Job: anchor both ends of an open GT2 belt (2 mm pitch, 6 mm wide, 1.34 mm thick with 0.71 mm teeth) to a slide's carriage. 300 a year, indoors.

Datum: the carriage plate's centre and underside; x along the rail, depths downward.
- M3 screws come through the plate at (±27.5, -23) and reach 5 mm down.
- The belt's mid-plane is 12.5 mm down. Its runs leave toward ±x at y = -14.5, teeth toward the rail. Each pulls up to 68 N.
- The rail's side is at y = -10, its top 2.5 mm down.
- A wheel turns at (0, -20): 24 mm across, from 7.4 to 17.6 mm down, its 16 mm bearings from 7 mm down. Above it sits a 10 mm hexagon, which a spanner 2 mm thick with a 20 mm head must reach from the rail's side.

The piece slides in from outside after the wheel is fitted. Stay within the plate's 65 mm square and 20 mm of depth. The belt must come off without special tools.

Fine grooves, a wheel pocket and a low volume point to powder-printed PA12.

Each belt end loops round a post and returns against itself, tooth in tooth, through a 1.9 mm throat. Fully meshed, the pair is 2.1 mm thick, so it is squeezed; the strands can't ride over each other below 2.68 mm. Seven teeth on the post mesh with the loop, and a 1 mm head keeps it on when slack.

The post's root is 3.2 mm from the belt's middle. A 4 mm round would see 68 × 3.2 / 6.3 = 35 MPa, so it is drawn out into a 6 mm long teardrop.

A pocket of 16 mm radius clears the wheel by 4 mm. A 13 mm fork passes the hexagon, which is 11.5 mm over its corners, and lets the clamp slide in. The top is recessed 2.5 mm, 32 mm wide for the spanner's head and fanning out to 60 mm for its handle.

The screws hold in brass inserts, set in 4 mm holes.

CAD program (CadQuery, mm):

```python
"""Belt clamp. Its underside is z = 0; x and y are the carriage's. Each end of the belt is pushed over a headed, toothed post and into the tight throat."""

import math
import cadquery as cq

RAIL_W = 20
PLATE_T = 3
WHEEL_ROW = 20  # from the rail's centre to the wheels' axles
HOLE_CHAMFER = 0.3
SHORT_SLOT_X = 27.5
BEARING_W = 5
SHIM_T = 1
SPACER_H = 6
BELT_PITCH = 2
BELT_W = 6
BELT_MESH = 1.5  # between the pitch lines of two strands that lie tooth in tooth
BELT_TAIL = 7  # each tail runs on so far beyond the clamp
CLAMP_L = 63
CLAMP_FACE_L = 44
CLAMP_SHOULDER_X = 27
CLAMP_FACE_Y = -30
CLAMP_SHOULDER_Y = -27
CLAMP_BACK_Y = -11
CLAMP_BLEND_R = 4
CLAMP_BRIDGE_T = 6.5
CLAMP_POCKET_R = 16
CLAMP_FORK_W = 13  # passes the hexagon above the wheel
CLAMP_SPANNER_W = 32  # room for its head
CLAMP_SPANNER_Y = -28.5
CLAMP_SWEEP_W = 60  # room for its handle, at the clamp's back
CLAMP_SWEEP_Y = -19  # where the room starts to widen
CLAMP_SCREW_Y = -23
CLAMP_GROOVE_DEPTH = 6.2
CLAMP_GROOVE_W = 1.7  # for one strand, round the post
CLAMP_THROAT_W = 1.9  # squeezes the two meshed strands, which close to 2.1; they cannot ride over each other under 2.7
CLAMP_TAIL_Y = -13  # pitch line of the belt's tail
CLAMP_POST_X = 20.5
CLAMP_POST_D = 4
CLAMP_LOOP_R = 3  # pitch line round the post
CLAMP_THROAT_X = 27  # from here outward the two strands lie tooth in tooth
CLAMP_THROAT_R = 2
CLAMP_POST_TIP_R = 0.5
CLAMP_TEETH = 7  # round each post, in mesh with the belt
CLAMP_TOOTH = (0.9, 0.6)  # wide at the root and at the tip
CLAMP_TOOTH_H = 0.6
CLAMP_HEAD_OUT = 0.65  # round the post: the belt's teeth are squeezed 0.3 to pass it, and snap in behind it
CLAMP_HEAD_T = 1
CLAMP_HEAD_PLAY = 0.2  # to the belt's edge
INSERT_D = 4
INSERT_HOLE_DEPTH = 7.5
MOTOR_L = 48  # RAIL_Z, MID_Z, STACK_HIGH and CARRIAGE_Z count from the drive motor's rear face, 58 below the clamp's underside
RAIL_Z = MOTOR_L + PLATE_T  # the rail's underside
MID_Z = RAIL_Z + RAIL_W / 2  # the plane of side slots, wheels and belt
WHEEL_STACK = 2 * BEARING_W + SHIM_T
STACK_HIGH = MID_Z + WHEEL_STACK / 2
CARRIAGE_Z = STACK_HIGH + SHIM_T + SPACER_H  # the carriage plate's underside
CLAMP_H = CARRIAGE_Z - (MID_Z - BELT_W / 2)
CLAMP_POST = (CLAMP_POST_X, CLAMP_TAIL_Y - CLAMP_LOOP_R)
CLAMP_SCREWS = [(side * SHORT_SLOT_X, CLAMP_SCREW_Y) for side in (1, -1)]


def wrap(circles):
    """A taut line round circles (x, y, r); it turns left where r is positive. Gives runs and arcs by turns: (length, x, y, heading, curvature)."""
    legs = []
    for (x0, y0, r0), (x1, y1, r1) in zip(circles, circles[1:]):
        apart = math.hypot(x1 - x0, y1 - y0)
        heading = math.atan2(y1 - y0, x1 - x0) - math.asin((r1 - r0) / apart)
        if legs:
            before = legs[-1][3]
            turn = math.copysign(1, r0) * (heading - before) % math.tau
            legs.append((turn * abs(r0), x0 + r0 * math.sin(before), y0 - r0 * math.cos(before), before, 1 / r0))
        legs.append((math.sqrt(apart**2 - (r1 - r0) ** 2), x0 + r0 * math.sin(heading), y0 - r0 * math.cos(heading), heading, 0))
    return legs


def along(leg, s, left=0):
    """The point that lies s along one leg of such a line, and so far to its left."""
    _, x, y, heading, bend = leg
    now = heading + bend * s
    dx, dy = ((math.sin(now) - math.sin(heading)) / bend, (math.cos(heading) - math.cos(now)) / bend) if bend else (s * math.cos(heading), s * math.sin(heading))
    return x + dx - left * math.sin(now), y + dy + left * math.cos(now)


def beside(legs, left):
    """The lines and arcs that run beside such a line, closed by a straight mouth."""
    wall = cq.Workplane("XY").moveTo(*along(legs[0], 0, left))
    for leg in legs:
        middle, end = [along(leg, leg[0] * f, left) for f in (0.5, 1)]
        wall = wall.threePointArc(middle, end) if leg[4] else wall.lineTo(*end)
    return wall.close()


def belt_end():
    """The circles that one end of the belt passes at the clamp: the tail's tip, post, throat, and the place where it leaves the tail."""
    strand, tip = CLAMP_TAIL_Y - BELT_MESH, CLAMP_L / 2 + BELT_TAIL
    return [(tip, CLAMP_TAIL_Y, 0), (*CLAMP_POST, CLAMP_LOOP_R), (CLAMP_THROAT_X, strand - CLAMP_THROAT_R, -CLAMP_THROAT_R), (tip, strand + CLAMP_LOOP_R, CLAMP_LOOP_R)]


def clamp_post(z):
    """The teardrop that one end of the belt is looped round, without its teeth, drawn at height z."""
    (x, y), post_r, tip_r, flank = CLAMP_POST, CLAMP_POST_D / 2, CLAMP_POST_TIP_R, wrap(belt_end())[2][3]
    tip_x, tip_y = x + (post_r - tip_r) / math.tan(flank / 2), y + post_r - tip_r  # centre of the rounded tip
    return (
        cq.Workplane("XY", origin=(0, 0, z))
        .moveTo(x, y + post_r)
        .threePointArc((x - post_r, y), (x + post_r * math.sin(flank), y - post_r * math.cos(flank)))
        .lineTo(tip_x + tip_r * math.sin(flank), tip_y - tip_r * math.cos(flank))
        .threePointArc((tip_x + tip_r * math.cos(flank / 2), tip_y + tip_r * math.sin(flank / 2)), (tip_x, tip_y + tip_r))
        .close()
    )


def clamp_groove():
    """The groove that takes one end of the belt: the room round the post, and the throat."""
    throat = beside(wrap(belt_end()), (BELT_MESH - CLAMP_THROAT_W) / 2).extrude(CLAMP_GROOVE_DEPTH)
    return throat.union(clamp_post(0).offset2D(CLAMP_GROOVE_W).extrude(CLAMP_GROOVE_DEPTH))


half = [(CLAMP_FACE_L / 2, CLAMP_FACE_Y), (CLAMP_SHOULDER_X, CLAMP_SHOULDER_Y), (CLAMP_L / 2, CLAMP_SHOULDER_Y), (CLAMP_L / 2, CLAMP_BACK_Y)]
spanner = [(CLAMP_SPANNER_W / 2, CLAMP_SPANNER_Y), (CLAMP_SPANNER_W / 2, CLAMP_SWEEP_Y), (CLAMP_SWEEP_W / 2, CLAMP_BACK_Y)]
post_r, step = CLAMP_POST_D / 2, math.degrees(BELT_PITCH / CLAMP_LOOP_R)
tooth = [(0, CLAMP_TOOTH[0] / 2), (post_r, CLAMP_TOOTH[0] / 2), (post_r + CLAMP_TOOTH_H, CLAMP_TOOTH[1] / 2)]

clamp = (
    cq.Workplane("XY")
    .polyline(half + [(-x, y) for x, y in reversed(half)])
    .close()
    .extrude(CLAMP_H)
    .edges("|Z and (not <X) and (not >X)")
    .fillet(CLAMP_BLEND_R)
)

# room for the wheel
wheel = cq.Workplane("XY", origin=(0, -WHEEL_ROW, 0)).circle(CLAMP_POCKET_R).extrude(CLAMP_H - CLAMP_BRIDGE_T)

# the fork round the hexagon
fork = (
    cq.Workplane("XY", origin=(0, CLAMP_BACK_Y, 0))
    .slot2D(2 * (CLAMP_BACK_Y + WHEEL_ROW) + CLAMP_FORK_W, CLAMP_FORK_W, 90)
    .extrude(CLAMP_H)
)

# for the spanner, down to the rail's top
room = (
    cq.Workplane("XY", origin=(0, 0, CLAMP_H))
    .polyline(spanner + [(-x, y) for x, y in reversed(spanner)])
    .close()
    .extrude(RAIL_Z + RAIL_W - CARRIAGE_Z)
    .edges("|Z and (not >Y)")
    .fillet(CLAMP_BLEND_R)
)
clamp = clamp.cut(wheel).cut(fork).cut(room)

groove = clamp_groove()
clamp = clamp.cut(groove).cut(groove.mirror("YZ"))

# the throat's lead-in
lead_in = (
    cq.Workplane("YZ", origin=(CLAMP_POST_X, CLAMP_TAIL_Y - BELT_MESH / 2, 0))
    .polygon(4, CLAMP_THROAT_W + 2 * HOLE_CHAMFER)
    .extrude(CLAMP_L / 2)
)
clamp = clamp.cut(lead_in).cut(lead_in.mirror("YZ"))

# the posts and their teeth
post = clamp_post(-CLAMP_HEAD_PLAY).extrude(CLAMP_HEAD_PLAY + CLAMP_GROOVE_DEPTH)
post_tooth = (
    cq.Workplane("XY", origin=(*CLAMP_POST, -CLAMP_HEAD_PLAY))
    .polyline([(u, -v) for u, v in tooth] + tooth[::-1])
    .close()
    .extrude(CLAMP_HEAD_PLAY + CLAMP_GROOVE_DEPTH)
)
for k in range(CLAMP_TEETH):
    post = post.union(post_tooth.rotate((*CLAMP_POST, 0), (*CLAMP_POST, 1), 90 + k * step))

# their heads
head = (
    clamp_post(-CLAMP_HEAD_PLAY)
    .offset2D(CLAMP_HEAD_OUT)
    .extrude(-CLAMP_HEAD_T)
    .faces("<Z")
    .edges()
    .chamfer(CLAMP_HEAD_T / 2)
)
post = post.union(head)
clamp = clamp.union(post).union(post.mirror("YZ"))

clamp = (
    clamp.copyWorkplane(cq.Workplane("XY", origin=(0, 0, CLAMP_H)))
    .pushPoints(CLAMP_SCREWS)
    .cskHole(INSERT_D, INSERT_D + 2 * HOLE_CHAMFER, 90, INSERT_HOLE_DEPTH)
)

result = clamp
```
